The left side of a robot's wrist is closed by a cast cover over cables and a motor. Something has to seal this joint, and survive the cover being taken off for service.

Datum: the wrist's tilt axis, x toward the tool, in the joint face.
- Both faces are milled flat. Their outline is a belt laid round three circles: radius 100 mm at (0, 0), and radius 34 mm at (-500, 48) and (-500, -48).
- The cover's rim is 17 mm wide, measured inward from that outline.
- The wrist's opening reaches x = -522, which leaves its face 12 mm wide at the narrow end.
- M6 screws: three on a radius of 94 mm at 0 and ±92 degrees, and six at (-180, ±87), (-350, ±81) and (-519.5, ±67.5).
- The cover will sit 0.8 mm off the wrist.
- Splash water and mortar dust outside, no oil inside, no pressure.
- 60 a year.

With no pressure and no oil, a flat rubber gasket is enough. An O-ring would need a groove milled round more than a metre of rim, and liquid sealant would have to be scraped off at every service.

The gasket is EPDM sheet, which stands water and cement. It is 1 mm thick, so the 0.8 mm gap squeezes it by 20%. Only the rubber holds the cover at that gap, and fully tightened screws would squeeze it too far. So each screw is turned just a fifth of a turn after the cover touches the rubber, which is 0.2 mm at a pitch of 1 mm, and thread locker keeps it there. It is laser-cut in one piece, without joints that could leak.

It follows the outline and is 16 mm wide, so it ends 1 mm short of the rim's inner edge. At the narrow end its inner 4 mm hang over the wrist's opening, and the other 12 mm seal.

Nine holes of 6.6 mm let the screws through and also hold the gasket in place while the cover goes on. On the round end they leave 2.7 mm of rubber outside and 6.7 mm inside. The inner strip is the one that keeps water from getting past the screws.

CAD program (build123d, mm):

```python
"""Side gasket."""

import math
from collections import namedtuple
from build123d import *

Z = Vector(0, 0, 1)


def polar(r, angle, about=(0, 0)):
    return about[0] + r * math.cos(math.radians(angle)), about[1] + r * math.sin(math.radians(angle))


class Bolts(namedtuple("Bolts", "on at m grip length")):
    """Screws at the points of a joint face, whose z looks toward their heads; grip is what they clamp."""

    def moved(self, place):
        return self._replace(on=place * self.on)

    @property
    def seat(self):
        return self.on * Pos(0, 0, self.grip)

    @property
    def depth(self):
        return math.ceil(self.length - self.grip + 2 * PITCH[self.m])


PITCH = {3: 0.5, 4: 0.7, 5: 0.8, 6: 1, 8: 1.25, 10: 1.5, 12: 1.75, 16: 2, 20: 2.5, 24: 3}  # ISO 261
CLEARANCE = {3: 3.4, 4: 4.5, 5: 5.5, 6: 6.6, 8: 9, 10: 11, 12: 13.5, 16: 17.5, 20: 22, 24: 25}  # ISO 273
LEFT_OUTLINE = [(0, 0, 100), (-500, 48, 34), (-500, -48, 34)]
LEFT_BOLTS = Bolts(Pos(), [*(polar(94, a) for a in (0, 92, -92)), (-180, 87), (-180, -87), (-350, 81), (-350, -81), (-519.5, 67.5), (-519.5, -67.5)], 6, 6, 16)
SIDE_GASKET_T = 1


def belt(circles, grow=0):
    """The face inside a belt laid round circles (x, y, r), which are listed anticlockwise."""
    circles = [(x, y, r + grow) for x, y, r in circles]
    if len(circles) == 1:
        return Face(Wire.make_circle(circles[0][2], Plane((*circles[0][:2], 0))))
    pairs = list(zip(circles, circles[1:] + circles[:1]))
    outward = [math.degrees(math.atan2(b[1] - a[1], b[0] - a[0]) - math.acos((a[2] - b[2]) / math.dist(a[:2], b[:2]))) for a, b in pairs]
    edges = []
    for (a, b), before, after in zip(pairs, outward[-1:] + outward, outward):
        edges.append(Edge.make_three_point_arc(*(polar(a[2], t, a) for t in (before, before + (after - before) % 360 / 2, after))))
        edges.append(Edge.make_line(polar(a[2], after, a), polar(b[2], after, b)))
    return Face(Wire(edges))


def prism(circles, low, high, on=Pos(), grow=0):
    return on * Pos(0, 0, low) * Solid.extrude(belt(circles, grow), Z * (high - low))


def plate(circles, thickness):
    extrude(belt(circles), thickness, Z)


def cut_out(at, d):
    with Locations(*at):
        Cylinder(d / 2, 60, mode=Mode.SUBTRACT)


def cut_for(*patterns):
    for bolts in patterns:
        cut_out([tuple((bolts.on * Pos(*p)).position)[:2] for p in bolts.at], CLEARANCE[bolts.m])


with BuildPart() as gasket:
    plate(LEFT_OUTLINE, SIDE_GASKET_T)
    add(prism(LEFT_OUTLINE, 0, SIDE_GASKET_T, grow=-16), mode=Mode.SUBTRACT)
    cut_for(LEFT_BOLTS)

result = gasket.part
```
